Under a band saw's table the blade is bare between the lower guide rollers and the table. Cover its front and both sides there; the rear may stay open. 3,000 a year.

Heights are from the shelf, x from the blade's plane, y toward the operator.

- The blade is 0.65 mm thick and reaches y = 140.5.
- The side rollers end at height 38.
- A thrust roller of 22 mm is centred at x = 9.8, height 54, and comes forward to y = 119.6.
- The piece is welded to a guard whose front wall has its inner face at y = 144.7 and ends at height 64. To free the blade, the guard swings forward about an upright screw, and takes the piece with it under the level table.
- The level table's rim reaches down to 88, but its underside round the throat, left as cast, is at 101.5. Its throat is a 62 mm hole round the blade, and an insert closes it from height 113 up.
- Tilted to 45 degrees, the table brings its throat's edge to x = −7.8, at y = 142 and height 87.

It meets chips and stray fingers, but no load.

The tilted table decides the width. I make a channel 9 mm wide inside, of 1.21 mm DC01, so its outer face is at x = −5.7 and misses the throat's edge by about 2 mm. The blade has 4.2 mm on each side and 3 mm in front.

It runs from height 41, just above the side rollers, to 100.5. That puts its end 12.5 mm above the lower edge of the level table's rim, so no bare blade shows below the table, and leaves as much again to the insert. It also stays 1 mm below the table's underside round the throat, so the guard can swing open, but only just: that face is as cast and can come out 1 mm low, and then the channel strikes it. The channel must end at 98.5 instead. That leaves 3 mm for the swing, and the end is still 10.5 mm above the rim's lower edge.

The right leg is cut back to y = 128 up to height 68, which clears the thrust roller by 3 mm.

The front lies flat on the guard's wall over 23 mm of height, room for spot welds. The blank is laser-cut, and formed over a mandrel because the channel is deep and narrow.

The part in CadQuery (millimetres):

```python
"""Lower guard channel. Encloses the blade from the side rollers up to the table."""

import cadquery as cq

GUARD_T = 1.21
SHELF_Z = 893
BLADE_Y = 128
BLADE_WIDEST = 25
LOWER_GUIDE_Z = 920
ROLLER_R = 11
THRUST_W = 27
FOOT_W = SHELF_Z - LOWER_GUIDE_Z
LOWER_GUARD_Y = BLADE_Y + BLADE_WIDEST / 2 + 3 + GUARD_T
LOWER_GUARD_HALF = 27
GUARD_CHANNEL_HALF, GUARD_CHANNEL_REAR, GUARD_CHANNEL_ZS = 4.5, 118, (41, 100.5)  # narrow enough to enter the throat of the tilted table


def block(x0, x1, y0, y1, z0, z1):
    return cq.Workplane("XY", origin=(x0, y0, z0)).box(x1 - x0, y1 - y0, z1 - z0, centered=False)


z0, z1 = GUARD_CHANNEL_ZS
half = GUARD_CHANNEL_HALF + GUARD_T
outside = (
    block(-half, half, GUARD_CHANNEL_REAR, LOWER_GUARD_Y, z0, z1)
    .edges("|Z and >Y")
    .fillet(2 * GUARD_T)
)
# The inside of a channel that is open to the rear.
inside = (
    block(-GUARD_CHANNEL_HALF, GUARD_CHANNEL_HALF, GUARD_CHANNEL_REAR, LOWER_GUARD_Y - GUARD_T, z0, z1)
    .edges("|Z and >Y")
    .fillet(GUARD_T)
)

result = outside.cut(inside).cut(
    block(0, LOWER_GUARD_HALF, GUARD_CHANNEL_REAR, BLADE_Y, z0, THRUST_W - FOOT_W + ROLLER_R + 3)
)
```
